The headrest of an office chair slides up and down the back's frame, and this part joins the two. Datum: the clamp bolt's axis at the lowest setting, on the flat bed where your part slides.

The bed lies between rails 85 mm apart. It starts 33 mm below the datum, and the frame ends 117 mm above it. The clamp is an M8 hexagon bolt, 13 mm across flats. Its head must not turn; it travels 60 mm up a slot. A cushion leaves 22 mm clear in front of the bed, up to 140 mm above the datum.

The headrest takes four M6 screws, driven from behind, 24 mm either side of centre at 212 and 272 mm up. Its seats lie 43 mm in front of the bed, at the bottom of pockets 23 mm wide and 13 mm deep. A head pushes back with 200 N, midway between the screws. 20,000 a year.

Raised 60 mm, the headrest's centre is 185 mm above the frame's end, so the stem must carry 200 × 0.185 = 37 N m. A shallow ribbed tray in PA6-GF30 does it, moulded with its smooth rear in the cavity so that it slides well on the bed.

It is 84 mm wide, a loose fit between the rails, and 18 mm deep, 4 mm clear of the cushion. Walls are 3 mm. With two lengthwise ribs the section modulus is about 860 mm³, giving 43 MPa. The tray is 322 mm long and starts 28 mm below the clamp.

Four hollow bosses rise 43 mm from the rear face to the headrest's seats and fit into its pockets. Their screws go in through wells from behind and clamp on 4.5 mm of plastic. The clamp bolt's head is pressed into a hexagonal pocket, 13.2 mm across flats at its mouth and 12.9 mm at its floor, which keeps it from turning.

The model, in FreeCAD:

```python
"""Headrest stem. The brief's datum is at (0, 548, -38); y runs up the back and z forward."""

import math
import FreeCAD as App
import Part
from FreeCAD import Vector

HEAD_V = 790
HEAD_FORWARD = 8
BOSS_FLOOR, WELL_R, HOLE_R = 4.5, 6, 3.3  # for an M6 screw
STEM_W, STEM_LOW, STEM_TOP, STEM_REAR, STEM_DEPTH, STEM_WALL = 84, 520, 842, -38, 18, 3
CLAMP_V = 548
HEAD_HOLES = [(x, y) for x in (-24, 24) for y in (-30, 30)]
POCKET_FLOOR = 3

STEM_BOSSES = [(x, HEAD_V + y) for x, y in HEAD_HOLES]
BOSS_TOP = HEAD_FORWARD - POCKET_FLOOR

front = STEM_REAR + STEM_DEPTH
floor = STEM_REAR + STEM_WALL


def outline(inset, z):
    """The rounded outline of the stem at height z, drawn in by inset all round."""
    half = STEM_W / 2 - inset
    low, top = STEM_LOW + inset, STEM_TOP - inset
    r_top, r_low = 20 - inset, 12 - inset
    corners = []
    for cx, cy, r, start in [
        (half - r_top, top - r_top, r_top, 0),
        (r_top - half, top - r_top, r_top, 90),
        (r_low - half, low + r_low, r_low, 180),
        (half - r_low, low + r_low, r_low, 270),
    ]:
        angles = [math.radians(start + a) for a in (0, 45, 90)]
        corners.append([Vector(cx + r * math.cos(a), cy + r * math.sin(a), z) for a in angles])
    edges = []
    for corner, following in zip(corners, corners[1:] + corners[:1]):
        edges.append(Part.Arc(*corner).toShape())
        edges.append(Part.LineSegment(corner[2], following[0]).toShape())
    return Part.Wire(edges)


def tray(inset):
    """The drafted and rounded body of the stem, drawn in by inset all round."""
    depth = STEM_DEPTH - inset
    rear = front - depth
    draft = depth * math.tan(math.radians(1))
    body = Part.makeLoft([outline(inset, front), outline(inset + draft, rear)], True, True)
    rear_edges = [e for e in body.Edges if all(abs(v.Z - rear) < 1e-5 for v in e.Vertexes)]
    return body.makeFillet(4 - inset, rear_edges)


def rib(x, y, width, height):
    """A rib centred on x, y, from the floor to the front, with 0.6 degrees of draft."""
    draft = (front - floor) * math.tan(math.radians(0.6))
    sections = []
    for z, inset in [(floor, 0), (front, draft)]:
        dx, dy = width / 2 - inset, height / 2 - inset
        sections.append(
            Part.makePolygon(
                [
                    Vector(x - dx, y - dy, z),
                    Vector(x + dx, y - dy, z),
                    Vector(x + dx, y + dy, z),
                    Vector(x - dx, y + dy, z),
                    Vector(x - dx, y - dy, z),
                ]
            )
        )
    return Part.makeLoft(sections, True, True)


def boss(x, y, top, rear):
    """A hollow boss from a rear face up to top, and the well and hole in it through which its screw is driven."""
    length = top - rear
    outside = Part.makeCone(
        WELL_R + 3.3 + length / 55, WELL_R + 3.3, length, Vector(x, y, rear)
    )
    well = Part.makeCone(
        WELL_R + length / 55, WELL_R, length, Vector(x, y, rear - BOSS_FLOOR)
    )
    hole = Part.makeCylinder(HOLE_R, BOSS_FLOOR, Vector(x, y, top - BOSS_FLOOR))
    return outside, hole.fuse(well)


def hexagon(inradius, z):
    """A hexagon about the clamp bolt, with corners to either side."""
    r = inradius / math.cos(math.pi / 6)
    points = [
        Vector(r * math.cos(i * math.pi / 3), CLAMP_V + r * math.sin(i * math.pi / 3), z)
        for i in range(6)
    ]
    return Part.makePolygon(points + points[:1])


stem = tray(0).cut(tray(STEM_WALL))

# Moulded ribs, standing on the floor, with 0.6 degrees of draft
rib_low, rib_top = STEM_LOW + 2, STEM_BOSSES[1][1]
upright_ribs = [
    rib(x, (rib_low + rib_top) / 2, 2.4, rib_top - rib_low)
    for x in (STEM_BOSSES[0][0], STEM_BOSSES[-1][0])
]
cross_ribs = [rib(0, v, STEM_W - 4, 2.4) for v in (CLAMP_V, 610, 670, HEAD_V)]
for r in upright_ribs + cross_ribs:
    stem = stem.fuse(r)

for x, y in [(0, CLAMP_V)] + STEM_BOSSES:
    stem = stem.fuse(Part.makeCone(10.5, 10.2, front - floor, Vector(x, y, floor)))

bosses = [boss(x, y, BOSS_TOP, STEM_REAR) for x, y in STEM_BOSSES]
for outside, _ in bosses:
    stem = stem.fuse(outside)
stem = stem.removeSplitter()
for _, inside in bosses:
    stem = stem.cut(inside)

clamp_hole = Part.makeCylinder(4.2, 2 * BOSS_FLOOR, Vector(0, CLAMP_V, floor - BOSS_FLOOR))
# holds the head of the ISO 4017 M8 clamp bolt
head_depth = STEM_DEPTH - BOSS_FLOOR
clamp_head = Part.makeLoft(
    [
        hexagon(6.6, front),
        hexagon(6.6 - head_depth * math.tan(math.radians(0.6)), front - head_depth),
    ],
    True,
    True,
)
result = stem.cut(clamp_hole).cut(clamp_head).removeSplitter()
Part.show(result)
```
